- Roof of the spinning bell in a drone motor; the propeller bolts to it. 1,500 a year.
- Datum: the face that the steel rotor ring stops on; heights in mm toward the propeller.
- Ring: bore 87.97, outside 91.6, hanging below 0.
- 42 magnets, 4.8 wide and 2 thick, tops at −2.5, inner faces at radius 41.95; they must be evenly spaced.
- Shaft: 15.04 press seat, head 17.5 × 1.5, put in from above.
- Propeller: seat at 11.5, four M3 on 23. Quick-release hub: eight M3 on 35.
- Below: bearing column 26.8 across, top at 0.5; a wave washer on it needs the hub's face at 1.1. Coils reach 0.3.
- Lift 160 N, proof 540 N, torque 5.7 N m, 4,800 rpm.
- The coils need air drawn up past them and thrown out. Mist and rain.

The bell must run true, so I turn the cover from 6061-T6 bar with the ring's spigot and the shaft's bore in one chucking, and mill the rest.

The spigot is 88.05 mm, a press of 0.08 mm that tightens with heat, since aluminium outgrows steel. Below it, 42 fingers 3 mm long leave gaps of 5 mm that space the magnets.

Eight pockets under the roof leave eight fan blades, 1.6 mm thick and 4.5 mm high, which clear the coils by 1.7 mm. Each pocket opens through the sloping edge in a slot 2.5 mm high. The roof is 4 mm thick at the quick-release threads and 1.5 mm outside their seat. The propeller's threads are blind, 6 mm deep in the hub.

The shaft's head lies in a recess 1.6 mm deep, just under the propeller's seat, so lift pushes the cover against it. A skirt laps the bearing column by 3 mm against splashes.

The model, in CadQuery:

```python
"""Cover."""

import math
import cadquery as cq

OUTER_D = 91.6
HEIGHT = 43
BREAK = 0.2  # broken edges
LEAD_IN = 0.3  # chamfers of bores and spigots
TAP_DRILL = {3: 2.5, 4: 3.3}
DRILL_POINT = 118
BEARING_BORE = 15
BEARING_W = 5
UPPER_BEARING_Z = 27
WAVE_FITTED = 0.6
STATOR_Z, STACK_H = 11, 18  # stack height
COLUMN_TOP = UPPER_BEARING_Z + BEARING_W
MOUTH = 0.15  # chamfer of tapped holes
RING_Z, RING_H, RING_BORE = 8.5, 23, 88  # the ring closes the magnets' flux
PLATING = 0.015  # nickel all over, against spray and rain
GLUE_GAP = 0.05  # plating and bond line under a magnet
MAGNETS = 42
MAGNET_W = 4.8
MAGNET_T = 2
MAGNET_R = RING_BORE / 2 - GLUE_GAP - MAGNET_T  # 0.45 mm of air gap, 0.4 over the teeth's coat
COVER_Z = RING_Z + RING_H
COVER_RIM_H, COVER_TOP, COVER_TOP_D = 3.5, 8, 86.4
PAD_D, PAD_TOP, PAD_FOOT_D = 41, 10.5, 43
BOSS_D, BOSS_TOP = 30, HEIGHT - COVER_Z
MAGNET_STOP = STATOR_Z + STACK_H - COVER_Z
FINGER_TIP, FINGER_GAP, FINGER_D = MAGNET_STOP - 3, MAGNET_W + 0.2, RING_BORE - 0.1  # the fingers pilot the ring and key the magnets
RING_PRESS = 0.08  # twice IT7 and 0.01 more, over the plating; heat tightens it
SPIGOT_D, SPIGOT_BORE = RING_BORE - 2 * PLATING + RING_PRESS, 84.4
SKIRT_D, SKIRT_BORE = 30.4, 28
HUB_FACE = COLUMN_TOP + WAVE_FITTED - COVER_Z
BLADES, BLADE_W, BLADE_EDGE, CEILING, POCKET_CORNER = 8, 1.6, 2, 6.5, 3.5
HUB_D, POCKET_D = 31, 84
OUTLET_H, OUTLET_D, OUTLET_REACH = 2.5, 50, 40  # the fan draws air in through the base and throws it out here
HUB_THREAD, HUB_HOLES, HUB_CIRCLE = 3, BLADES, 35  # ISO metric M3, for a quick-release hub
PROP_THREAD, PROP_HOLES, PROP_CIRCLE, PROP_TAP, PROP_DRILL = 3, 4, 23, 6, 8  # ISO metric M3 for the propeller
HEAD_SEAT_D, HEAD_SEAT_DEPTH = 17.7, 1.6


def polar(radius, angle):
    return radius * math.cos(math.radians(angle)), radius * math.sin(math.radians(angle))


def point_length(d):
    return d / 2 / math.tan(math.radians(DRILL_POINT / 2))


def half_section(*corners):
    """A turned outline through (diameter, height) corners, ready to revolve."""
    return cq.Workplane("XZ").polyline([(d / 2, z) for d, z in corners]).close()


def blind_thread(thread, tapped, drilled):
    """A tapped hole down from z = 0: chamfer, thread, core and drill point."""
    core = TAP_DRILL[thread]
    return half_section(
        (0, 0), (thread + 2 * MOUTH, 0), (thread, -MOUTH), (thread, -tapped),
        (core, -tapped), (core, -drilled), (0, -drilled - point_length(core)),
    ).revolve(360, (0, 0), (0, 1))


def fan_pocket():
    """The room between two fan blades, about the x axis."""
    inner, outer = HUB_D / 2, POCKET_D / 2
    inner_angle, outer_angle = (
        180 / BLADES - math.degrees(math.asin(BLADE_W / 2 / r)) for r in (inner, outer)
    )
    return (
        cq.Workplane("XY", origin=(0, 0, BLADE_EDGE))
        .moveTo(*polar(inner, -inner_angle))
        .lineTo(*polar(outer, -outer_angle))
        .threePointArc((outer, 0), polar(outer, outer_angle))
        .lineTo(*polar(inner, inner_angle))
        .threePointArc((inner, 0), polar(inner, -inner_angle))
        .close()
        .extrude(CEILING - BLADE_EDGE)
        .edges("|Z")
        .fillet(POCKET_CORNER)
    )


pocket, prop_hole = fan_pocket(), blind_thread(PROP_THREAD, PROP_TAP, PROP_DRILL)

# rim, spigot, roof, propeller boss, hub and the skirt over the bearing column
cover = half_section(
    (SPIGOT_BORE, FINGER_TIP), (FINGER_D - 2 * LEAD_IN, FINGER_TIP), (FINGER_D, FINGER_TIP + LEAD_IN),
    (FINGER_D, MAGNET_STOP), (SPIGOT_D, MAGNET_STOP + LEAD_IN), (SPIGOT_D, 0),
    (OUTER_D - 2 * BREAK, 0), (OUTER_D, BREAK), (OUTER_D, COVER_RIM_H), (COVER_TOP_D, COVER_TOP), (PAD_FOOT_D, COVER_TOP), (PAD_D, PAD_TOP),
    (BOSS_D, PAD_TOP), (BOSS_D, BOSS_TOP - LEAD_IN), (BOSS_D - 2 * LEAD_IN, BOSS_TOP),
    (HEAD_SEAT_D, BOSS_TOP), (HEAD_SEAT_D, BOSS_TOP - HEAD_SEAT_DEPTH), (BEARING_BORE + 2 * LEAD_IN, BOSS_TOP - HEAD_SEAT_DEPTH),
    (BEARING_BORE, BOSS_TOP - HEAD_SEAT_DEPTH - LEAD_IN), (BEARING_BORE, HUB_FACE + BREAK), (BEARING_BORE + 2 * BREAK, HUB_FACE),
    (SKIRT_BORE, HUB_FACE), (SKIRT_BORE, MAGNET_STOP), (SKIRT_D, MAGNET_STOP), (SKIRT_D, BLADE_EDGE), (SPIGOT_BORE, BLADE_EDGE),
).revolve(360, (0, 0), (0, 1))

# pockets that leave the fan blades, and an air outlet from each pocket
outlet = (
    cq.Workplane("XY", origin=(0, 0, CEILING - OUTLET_H))
    .center(OUTLET_REACH + OUTLET_D / 2, 0)
    .circle(OUTLET_D / 2)
    .extrude(OUTLET_H)
)
for i in range(BLADES):
    angle = i * 360 / BLADES
    cover = cover.cut(pocket.rotate((0, 0, 0), (0, 0, 1), angle))
    cover = cover.cut(outlet.rotate((0, 0, 0), (0, 0, 1), angle))

# gaps that leave a finger between each two magnets
gaps = (
    cq.Workplane("XY", origin=(0, 0, FINGER_TIP))
    .polarArray(MAGNET_R + MAGNET_T / 2, 0, 360, MAGNETS)
    .rect(2 * MAGNET_T, FINGER_GAP)
    .extrude(MAGNET_STOP - FINGER_TIP)
)
cover = cover.cut(gaps)

# tapped holes: through for the hub, blind for the propeller
cover = (
    cover.copyWorkplane(cq.Workplane("XY", origin=(0, 0, PAD_TOP)))
    .polarArray(HUB_CIRCLE / 2, 0, 360, HUB_HOLES)
    .cskHole(HUB_THREAD, HUB_THREAD + 2 * MOUTH, 90, depth=PAD_TOP - CEILING)
)
prop_holes = (
    cq.Workplane("XY", origin=(0, 0, BOSS_TOP))
    .polarArray(PROP_CIRCLE / 2, 0, 360, PROP_HOLES)
    .eachpoint(lambda loc: prop_hole.val().moved(loc), useLocalCoordinates=True)
)
cover = cover.cut(prop_holes)

result = cover
```
